The palm of a gardener's hand, often wet, squeezes one handle of a pair of pruners through this cover, with up to 300 N about 100 mm behind the pivot. It goes over a painted aluminium shank whose oval section, from the pivot axis, is 12 × 14 mm centred at x 13, y −56, then 11 × 13.5 mm at x 14, y −102, and 10 × 12 mm at x 9, y −132, with 3 mm wide grooves in both faces; in front the shank joins a head 19 mm thick, whose rear edge runs from x 4.5, y −31 to x 27, y −26. A spring seat at x 8, y −40, facing left, with a 5.2 mm peg standing 6.5 mm out of its middle, must stay bare over a 9.5 mm circle. Keep right of x 0 for the fingers of the closing hand, within 24 mm of thickness and short of y −145; 100,000 are needed a year.

A sleeve pulled over the shank could creep under a wet palm, so I mould TPE directly round the handle. It runs into the 3 mm grooves and locks there. The wall is 2 mm over most of the length, soft to the hand without letting the handle wander inside it, but only 1 to 2 mm round the shank's end, where a dropped tool lands and will cut through it first. The grip must therefore run 2 mm further, to y −144, over an unchanged shank: that puts more than 3 mm behind the shank's end and still stops short of y −145. The section is well rounded and 17.5 to 18 mm thick where the palm presses, tapering toward the end. At the front it swells into a squarer collar, 21 mm thick, which keeps the hand from sliding toward the jaws. All sides have 2 degrees of draft from the middle plane, so the two halves of the mould open cleanly over the outside. A round opening of 9.6 mm leaves the spring seat free; the seat lies slightly sunk, so the grip's rim surrounds the spring's end. This opening lies across the pull of the two halves: a slide in the mould, bored to take the peg, must shape it and draw out to the left before they part.

The part in CadQuery (millimetres):

```python
"""Hook grip."""

from math import copysign, cos, radians, sin, sqrt, tan
import cadquery as cq

HOOK_HALF = 9.5
HOOK_HEAD = [(-14.5, -8.5, 14), (0, -16.5, 4.5), (0, -26, 3), (4.5, -31, 2), (27, -26, 2), (16, -7, 50), (12, 8, 18),
             (1.5, 16.5, 18), (-8, 45.5, 39), (13, 65, 2.5), (10.5, 69.5, 2.5), (-15.5, 54, 44), (-15.5, 23, 25),
             (-13, 10, 60)]
POCKET_DRAFT, ROOT_R = 4, 0.8
DRAFT, EDGE_R = 2, 1.5
WEB, GROOVE_W, FLANK = 4.5, 3, 5.2  # narrow grooves core the shanks from both faces and key the grips
HOOK_GRIP = [((0.5, -28.5), (26.5, -23), 21.5), ((5, -33.5), (29, -28), 21), ((7.5, -39), (25.5, -36.5), 19.5),
             ((6, -46), (22.5, -45), 18.5), ((5, -56), (21, -56), 18), ((5.5, -72), (22, -69), 17.5),
             ((6.5, -88), (22.5, -83), 17.5), ((6.5, -103), (21.5, -101), 17.5), ((4, -121), (18.5, -122), 17),
             ((2, -132), (16, -132), 16), ((3, -137.5), (13.5, -137.5), 12.5), ((7.5, -142), (9.5, -142), 3)]
GRIP_WALL, COLLAR_STEP, GRIP_STEPS = 2, 0.3, 30
COLLAR_ROUND, GRIP_ROUND = 0.3, 0.85  # corner radius, as a share of half the section
SPRING_AT = (-0.5, -39.5)
SPRING_SLANT = -3
SPRING_L = 17.5
SEAT_D = 10

SPRING_PLANE = cq.Plane(origin=(*SPRING_AT, 0), xDir=(0, 0, 1),
                        normal=(cos(radians(SPRING_SLANT)), sin(radians(SPRING_SLANT)), 0))


def outline(path, corners, inset=0):
    """A closed wire through counterclockwise corners (x, y, radius), moved inwards by the inset."""
    points = [cq.Vector(x, y) for x, y, _ in corners]
    for i, (_, _, r) in enumerate(corners):
        a = (points[i] - points[i - 1]).normalized()
        b = (points[(i + 1) % len(points)] - points[i]).normalized()
        turn, spread = a.x * b.y - a.y * b.x, 1 + a.dot(b)
        corner = points[i] + cq.Vector(-a.y - b.y, a.x + b.x) * (inset / spread)
        radius = r - copysign(inset, turn) if r else 0
        reach = radius * abs(turn) / spread
        start, end = corner - a * reach, corner + b * reach
        path = path.lineTo(start.x, start.y) if i else path.moveTo(start.x, start.y)
        if r:
            middle = corner + (b - a).normalized() * (radius * (1 / sqrt(spread / 2) - 1))
            path = path.threePointArc((middle.x, middle.y), (end.x, end.y))
    return path.close().val()


def drafted(corners, start, end, angle, radius):
    """An outline drawn from one height to another; it narrows on the way, and its far edges are round."""
    height = abs(end - start)
    foot = outline(cq.Workplane("XY"), corners)
    top = outline(cq.Workplane("XY", origin=(0, 0, height)), corners, height * tan(radians(angle)))
    block = cq.Workplane(obj=cq.Solid.makeLoft([foot, top], True)).faces(">Z").edges().fillet(radius)
    if end < start:
        block = block.mirror("XY")
    return block.translate((0, 0, start))


def stations(rows):
    """A grip's left and right edge at even steps below the collar; z is half its thickness."""
    rails = [cq.Edge.makeSpline([cq.Vector(*row[side], row[2] / 2) for row in rows[1:]]) for side in (0, 1)]
    return [[rail.positionAt(k / GRIP_STEPS) for rail in rails] for k in range(GRIP_STEPS + 1)]


def grip_section(left, right, roundness, inset):
    """A rounded section with draft from the middle plane."""
    middle, across = (left + right) * 0.5, cq.Vector(right.x - left.x, right.y - left.y)
    w, h = across.Length / 2 - inset, middle.z - inset
    top, r = w - h * tan(radians(DRAFT)), roundness * min(w, h)
    plane = cq.Plane(origin=(middle.x, middle.y, 0), xDir=across, normal=(across.y, -across.x, 0))
    return outline(cq.Workplane(plane),
                   [(w, 0, 0), (top, h, r), (-top, h, r), (-w, 0, 0), (-top, -h, r), (top, -h, r)])


def grip_body(rows, inset=0):
    """Collar and grip as a solid or, with an inset, the shank inside them."""
    rim, steps = [cq.Vector(*edge, rows[0][2] / 2) for edge in rows[0][:2]], stations(rows)
    collar = cq.Solid.makeLoft([grip_section(*edges, COLLAR_ROUND, inset + COLLAR_STEP) for edges in (rim, steps[0])])
    body = cq.Solid.makeLoft([grip_section(*edges, GRIP_ROUND - (GRIP_ROUND - COLLAR_ROUND) * 0.75**k, inset)
                              for k, edges in enumerate(steps[:-1] if inset else steps)])
    return cq.Workplane(obj=collar).union(cq.Workplane(obj=body))


def groove(points):
    """Outline of a groove through points."""
    line, steps = cq.Edge.makeSpline(points), [k / (len(points) - 1) for k in range(len(points))]
    rim = []
    for way in (-1, 1):
        for t in steps[::-way]:
            p, along = line.positionAt(t), line.tangentAt(t)
            rim.append((p.x - way * along.y * GROOVE_W / 2, p.y + way * along.x * GROOVE_W / 2, GROOVE_W / 2 - 0.1))
    return rim


def grooves(rows):
    """One groove across the wide end of a shank, and one along its middle."""
    (left, right), *steps = [[cq.Vector(p.x, p.y) for p in edges] for edges in stations(rows)]
    flank = (right - left).normalized() * FLANK
    return groove([left + flank, right - flank]), groove([(a + b) * 0.5 for a, b in steps[:-2:3]])


def spring_room():
    return cq.Workplane(SPRING_PLANE).cylinder(SPRING_L, SEAT_D / 2 - 0.2)


def hook_casting():
    """The part of the hook handle that the grip is moulded on: shank, spring seat and head, with grooves."""
    handle = grip_body(HOOK_GRIP, GRIP_WALL)
    seat = cq.Workplane(SPRING_PLANE).workplane(offset=SPRING_L / 2).circle(SEAT_D / 2).extrude(2 * GRIP_WALL)
    handle = handle.union(seat)
    for z in (HOOK_HALF, -HOOK_HALF):
        handle = handle.union(drafted(HOOK_HEAD, 0, z, DRAFT, EDGE_R))
    for rim in grooves(HOOK_GRIP):
        for way in (1, -1):
            handle = handle.cut(drafted(rim, way * HOOK_HALF, way * WEB / 2, POCKET_DRAFT, ROOT_R))
    return handle


result = grip_body(HOOK_GRIP).cut(hook_casting()).cut(spring_room())
```
